- Carries the antennas and a tilting GPS tray at the tail of a quadcopter that crashes often.
- Datum: midway between the last two standoffs, on the floor; y to the rear, z up, mm.
- Standoffs: 5 mm across, 20 mm high, at x = ±16.2. It has to hold on them without screws, under a roof at z = 20. The roof ends at y = 4.5, the floor at y = 6.
- Two receiver antennas in 3 mm tubes; one video antenna, either on a 3.5 mm stem or on an SMA bulkhead.
- Antenna and GPS leads come from the front.
- GPS tray: a fork with a 10 mm gap, on an M2 screw along x at y = 37.5, z = 8. It tilts 0 to 30 degrees, rear down, and needs a stop at each end. Its underside is 0.9 mm above that axis; its heels' rear faces point at the axis, 35 degrees behind straight down.
- A finger may push the tray with 30 N.
- 500 a year, from a shop that routs sheet and moulds plastics.

It should bend in a crash and grip bare posts, so it's moulded in TPU. Two sleeves the full 20 mm high have 4.8 mm bores on the 5 mm standoffs, with a small lead-in at the foot.

A leaning web joins the sleeves. Three tubes lean back 30 degrees along it: the middle bore is 3 mm for the 3.5 mm stem, the outer two 2.6 mm for the 3 mm tubes. Each is slit 1 mm wide so the lead goes in sideways and the tube spreads and grips. A sloping 3 mm plate takes the SMA socket instead. Leads pass under the web, through a way 5.2 mm high.

Two struts run back to a cross bar, which stops the tray when level; a ledge on the central knuckle stops it at 30 degrees. The knuckle's boss is 10 mm long and fills the fork, for friction.

The leaning bores would each need a slide, so they're drilled after moulding. The 30 N push is to be tested.

The model, in build123d:

```python
"""Tail holder. The origin lies 78 mm ahead of the brief's datum, so the standoffs are at y = 78; x and z are the brief's."""

from math import cos, radians, sin, tan
from build123d import *

BAY_H = 20  # clear height of the electronics bay
M2_CLEAR = 2.2
LEAD_IN = 0.4  # chamfer where a soft piece is pushed on
GRIP = 0.2  # a TPU seat is this much smaller than what it holds
TAIL_POST = (16.2, 78)
POST_D = 5
SLEEVE_R, SLEEVE_BORE = 4.3, POST_D - GRIP
WING = [(20.5, 78, 0), (20.5, 84.5, 5), (15, 91.8, 8), (7, 95.8, 0)]
WING_BEVEL = ((20.5, 82), (8, 91.5), 22)  # a slope that falls outward from this line, by this angle
WING_INSIDE = [(11.9, 78, 0), (11.9, 84, 0), (10, 92, 0), (7, 94, 0)]
WING_CORE_AT, WING_CORE_D, WING_CORE_H = (14.8, 86), 3.4, 13  # cores out each wing from below
MAST_LEAN, MAST_Y = 30, 94.8  # the antennas lean back by this angle; the middle tube's mouth
MAST_D, MAST_BORE, SLIT_W = 7.4, 3, 1  # the slit tube spreads for the lead, and grips a 3.5 mm video antenna stem
WHIP_D, WHIP_BORE, WHIP_X, WHIP_Y, WHIP_SPLAY = 6.4, 2.6, 9, 91.8, 11  # these grip 3 mm receiver antenna tubes
WEB_FRONT, WEB_BACK, WEB_FOOT = -1.5, 2.6, 2
CABLE_WAY = [(2, 0, 0), (1.8, 3.2, 0), (0, 5.2, 0)]  # under the web, with draft, for the antenna's and the GPS module's leads
SMA_D, SMA_AT, SMA_T, SMA_L, SMA_ROOT_W, SMA_END_W = 6.6, 11.2, 3, 17.5, 14.4, 11  # SMA bulkhead socket; a 9.2 mm plug on it clears the GPS module at every tilt
HINGE_Y = 115.5
HINGE_Z = 8
HINGE_BOSS_D = 5.4
HINGE_LEAD_IN = 0.2
STRUT_IN, STRUT_OUT, STRUT_H = 10.5, 15.4, 8.5
STRUT_END_IN, STRUT_END_OUT, STRUT_END_H = 8.4, 12.4, 4  # under the tray
STRUT_START, STRUT_KINK, STRUT_LEVEL, STRUT_END = 86, 104.3, 112, 124
STRUT = [(STRUT_OUT, STRUT_START, 0), (STRUT_OUT, 113.8, 2), (STRUT_END_OUT, 117, 2), (STRUT_END_OUT, STRUT_END, 2), (STRUT_END_IN, STRUT_END, 0),
         (STRUT_END_IN, 113.5, 0), (STRUT_IN, STRUT_LEVEL, 0), (STRUT_IN, STRUT_START, 0)]
STOP_RAKE = tan(radians(35))
CROSS_BAR = [(HINGE_Y + HINGE_Z * STOP_RAKE, 0), (STRUT_END, 0), (STRUT_END, STRUT_END_H), (HINGE_Y + (HINGE_Z - STRUT_END_H) * STOP_RAKE, STRUT_END_H)]
KNUCKLE_W, KNUCKLE_FRONT, KNUCKLE_REAR, KNUCKLE_TOP, KNUCKLE_LEDGE = 9.2, -3.2, 6, 2.8, 9.5
KNUCKLE_CORE_Y, KNUCKLE_CORE = 117, (4, 6, 4)  # from below, under the hinge
GPS_TILT, GPS_TILT_MOST = 22, 30
TRAY_UNDER = 0.9
FORK_GAP = 10
UP = (Align.CENTER, Align.CENTER, Align.MIN)
DOWN = (Align.CENTER, Align.CENTER, Align.MAX)


def outline(corners):
    """A face through (x, y, radius) corners."""
    with BuildSketch() as face:
        with BuildLine():
            FilletPolyline(*[c[:2] for c in corners], radius=[c[2] for c in corners], close=True)
        make_face()
    return face.sketch


def left(corners):
    return [(-x, y, r) for x, y, r in corners[::-1]]


def whole(half):
    """The corners of a symmetric outline, from its right half."""
    return half + left([c for c in half if c[0]])


def pairs(*places):
    return [(side * x, y) for x, y in places for side in (1, -1)]


def turned(x, y, angle):
    c, s = cos(radians(angle)), sin(radians(angle))
    return x * c - y * s, x * s + y * c


def at_hinge(along, up, tilt=GPS_TILT):
    """A place of the tilted GPS tray, as (y, z) of the tail holder."""
    y, z = turned(along, up, -tilt)
    return HINGE_Y + y, HINGE_Z + z


def on_slope(down, under=0):
    """A place of the socket's plate, from the middle tube's mouth, as (y, z) of the tail holder."""
    y, z = turned(down, -under, -MAST_LEAN)
    return MAST_Y + y, BAY_H + z


def tube_mouth(x, y, splay):
    """z runs up the tube, and -y along its slit, which stands in an upright plane."""
    axis = Plane(Rot(-MAST_LEAN, 0, 0) * Rot(0, splay, 0)).z_dir
    return Location(Plane((x, y, BAY_H), axis.cross(Vector(0, 0, 1)), axis))


MAST = tube_mouth(0, MAST_Y, 0)
TUBES = [(MAST, MAST_D, MAST_BORE), *[(tube_mouth(side * WHIP_X, WHIP_Y, side * WHIP_SPLAY), WHIP_D, WHIP_BORE) for side in (1, -1)]]


def tail_holder_blank():
    """As moulded, before its bores are drilled."""
    long, level = 2 * BAY_H, STRUT_END_H
    with BuildPart() as struts:  # they meet in a cross bar under the tray
        extrude(outline(STRUT), amount=STRUT_H)
        with BuildSketch(Plane.YZ):
            Polygon((STRUT_KINK, STRUT_H), (STRUT_LEVEL, level), (STRUT_END, level), (STRUT_END, STRUT_H), align=None)
        extrude(amount=STRUT_OUT, mode=Mode.SUBTRACT)
        with BuildSketch(Plane.YZ):
            Polygon(*CROSS_BAR, align=None)
        extrude(amount=STRUT_END_IN)
        mirror(about=Plane.YZ)
    with BuildPart() as hollow:  # the room in front of the leaning web
        extrude(outline(whole(WING_INSIDE)), amount=BAY_H)
        split(bisect_by=Plane(MAST * Pos(0, WEB_FRONT) * Rot(90, 0, 0)))
        with Locations((0, TAIL_POST[1])):  # blunts the web's foot
            Box(2 * WING_INSIDE[0][0], WEB_FOOT, BAY_H, align=(Align.CENTER, Align.MIN, Align.MIN))
    with BuildPart() as part:
        extrude(outline(whole(WING)), amount=BAY_H)
        with Locations(MAST * Pos(0, WEB_BACK)):  # the room behind the web, between the struts
            Box(2 * STRUT_IN, long, long, align=(Align.CENTER, Align.MIN, Align.MAX), mode=Mode.SUBTRACT)
        (x0, y0), (x1, y1), fall = WING_BEVEL
        for side in (1, -1):
            brink = Plane((side * x0, y0, BAY_H), (x0 - x1, side * (y0 - y1), 0), (0, 0, 1))
            split(bisect_by=Plane(brink.location * Rot(-fall, 0, 0)), keep=Keep.BOTTOM)
        add(struts.part)
        add(hollow.part, mode=Mode.SUBTRACT)
        with Locations(*pairs(TAIL_POST)):
            Cylinder(SLEEVE_R, BAY_H, align=UP)
        for place, d, _ in TUBES:
            with Locations(place):
                Cylinder(d / 2, long, align=DOWN)
        split(bisect_by=Plane.XY)
        with Locations((0, TAIL_POST[1])):  # blunts the tubes' feet
            Box(2 * STRUT_IN, BAY_H, BAY_H, align=(Align.CENTER, Align.MAX, Align.MIN), mode=Mode.SUBTRACT)
        # sloping plate for the antenna socket
        with BuildSketch(Plane(MAST)):
            add(outline(whole([(MAST_D / 2 - 1, -2, 0), (SMA_ROOT_W / 2, 1, 0), (SMA_END_W / 2, SMA_L, 0)])))
        extrude(amount=-SMA_T)
        # knuckle, with a ledge that stops the tray's floor; its top stays under the module at every tilt
        ledge = [at_hinge(along, TRAY_UNDER, GPS_TILT_MOST) for along in (KNUCKLE_REAR - 0.2, KNUCKLE_LEDGE)]
        with BuildSketch(Plane.YZ):
            add(outline([(STRUT_LEVEL, 0, 0), (ledge[1][0], 0, 0), (*ledge[1], 0), (*ledge[0], 0),
                         (*at_hinge(KNUCKLE_REAR, KNUCKLE_TOP), 1), (*at_hinge(KNUCKLE_FRONT, KNUCKLE_TOP), 1.2), (*at_hinge(KNUCKLE_FRONT, -1.5), 0),
                         (*on_slope(SMA_L), 0), (*on_slope(SMA_L, SMA_T), 0), (STRUT_LEVEL, level - 2, 0)]))
        extrude(amount=KNUCKLE_W / 2, both=True)
        with Locations(Plane.YZ * Pos(HINGE_Y, HINGE_Z)):
            Cylinder(HINGE_BOSS_D / 2, FORK_GAP)  # friction faces
            chamfer([e for e in part.edges(Select.LAST).filter_by(GeomType.CIRCLE) if abs(e.arc_center.X) > KNUCKLE_W / 2 + 0.1], HINGE_LEAD_IN)
        with BuildSketch(Plane.XZ.offset(-TAIL_POST[1])):
            add(outline(whole(CABLE_WAY)))
        extrude(amount=TAIL_POST[1] - MAST_Y, mode=Mode.SUBTRACT)
        for place, d, _ in TUBES:  # each tube is slit along its front for the lead
            with Locations(place * Pos(0, 0, 2)):
                Box(SLIT_W, d / 2 + 1, long, align=(Align.CENTER, Align.MAX, Align.MAX), mode=Mode.SUBTRACT)
        with Locations(*pairs(WING_CORE_AT)):
            Cylinder(WING_CORE_D / 2, WING_CORE_H, align=UP, mode=Mode.SUBTRACT)
        with Locations((0, KNUCKLE_CORE_Y)):
            Box(*KNUCKLE_CORE, align=UP, mode=Mode.SUBTRACT)
        with Locations(*pairs(TAIL_POST)):
            Hole(SLEEVE_BORE / 2)
            Cone(SLEEVE_BORE / 2 + LEAD_IN, SLEEVE_BORE / 2, LEAD_IN, align=UP, mode=Mode.SUBTRACT)
    return part.part


blank = tail_holder_blank()
with BuildPart() as part:
    add(blank)
    for place, _, bore in TUBES:
        with Locations(place * Pos(0, 0, 2)):
            Cylinder(bore / 2, 2 * BAY_H, align=DOWN, mode=Mode.SUBTRACT)
    with Locations(MAST * Pos(0, SMA_AT)):
        Cylinder(SMA_D / 2, SMA_T, align=DOWN, mode=Mode.SUBTRACT)
    with Locations(Plane.YZ * Pos(HINGE_Y, HINGE_Z)):
        Cylinder(M2_CLEAR / 2, FORK_GAP, mode=Mode.SUBTRACT)

result = part.part
```
